The magnets of an eight-pole servo rotor sit on two of these, end to end on the shaft, 50.8 mm long together. That makes 10,000 a year.

- Shaft seat 26.03 mm, with a key 5 mm wide that stands 2 mm above it and runs through both pieces.
- Eight magnets on each, 15.5 mm wide, 25.2 mm long, flat-backed and crowned, 1.3 mm thick at the edges. Their backs lie 21.5 mm from the axis.
- A glass band is wound over the magnets and must bear on them alone; between them it comes no nearer to the axis than 24.7 mm.
- The two rows of magnets are offset by 7.5° to smooth the torque. One part number should serve both rows.
- It closes the magnetic circuit behind the magnets.
- 6.75 N m each at peak, 5000 rpm.

The piece needs soft magnetic iron, eight flats and a keyway, all constant along the axis. That suits pressing and sintering: the die forms the outline in one stroke, and only the bore is ground, to 26 mm for a 0.03 mm press fit.

The keyway lies 3.75° off the middle of a pole. With one sleeve turned over, the two rows stand 7.5° apart on a straight key, so a single die makes both.

The flats are 43 mm across. Low ribs between them leave 15.7 mm for each magnet and place it for gluing. With their corners rounded to 0.5 mm they rise about 0.65 mm beside the magnet, less than its 1.3 mm edge, and stay clear of the band.

The length is 25.4 mm, 0.2 mm more than the magnet. The keyway is 5.05 mm wide and 2.3 mm deep, and both mouths of the bore have a 0.5 mm lead-in.

CAD program (build123d, mm):

```python
"""Rotor sleeve."""

from build123d import *

lead = 0.5  # lead-in chamfer
sheet_t = 0.35
sheets = 146
stack = sheets * sheet_t
stack_at = 38.5
poles, skew = 8, 7.5
sleeve_l, sleeve_bore, sleeve_flats, sleeve_ribs = 25.4, 26, 43, 47.4
magnet_w = 15.5
magnet_t = 3.6
rotor_mid_at = stack_at + stack / 2
rotor_key = (5, 50, 3, rotor_mid_at)
keyway_depth = 2.3
key_play = 0.05


def outline(corners, plane=Plane.XY):
    """A face through corners (x, y), or (x, y, radius) where they are rounded."""
    with BuildSketch() as sketch:
        with BuildLine():
            Polyline([corner[:2] for corner in corners], close=True)
        make_face()
        for x, y, radius in (corner for corner in corners if len(corner) == 3):
            fillet(sketch.vertices().sort_by_distance((x, y, 0))[0], radius)
    face = sketch.face()
    return plane * (face if face.normal_at().Z > 0 else -face)


def half_section(corners):
    """The face that is revolved about z, from corners (r, z)."""
    return outline(corners, Plane.XZ)


def keyed_bore(bore, key, left=0):
    with BuildSketch() as hole:
        Circle(bore / 2 - left)
        Rectangle(key[0] + key_play, bore / 2 + keyway_depth, align=(Align.CENTER, Align.MIN))
    return hole.sketch


def sleeve_section():
    """Eight flats between low ribs; the poles lie half the skew off the keyway."""
    with BuildSketch() as section:
        RegularPolygon(sleeve_ribs / 2, poles, major_radius=False, rotation=skew / 2)
        with PolarLocations(sleeve_flats / 2, poles, skew / 2):
            Rectangle(2 * magnet_t, magnet_w + 0.2, align=(Align.MIN, Align.CENTER), mode=Mode.SUBTRACT)
        fillet([corner for corner in section.vertices() if corner.center().length > sleeve_ribs / 2], 0.5)
    return section.sketch


r = sleeve_bore / 2
with BuildPart() as sleeve:
    extrude(sleeve_section(), sleeve_l)
    extrude(keyed_bore(sleeve_bore, rotor_key), sleeve_l, mode=Mode.SUBTRACT)
    # A lead-in at both mouths
    for level, way in ((0, 1), (sleeve_l, -1)):
        revolve(half_section([(0, level), (r + lead, level), (r, level + way * lead), (0, level + way * lead)]), Axis.Z, mode=Mode.SUBTRACT)

result = sleeve.part
```
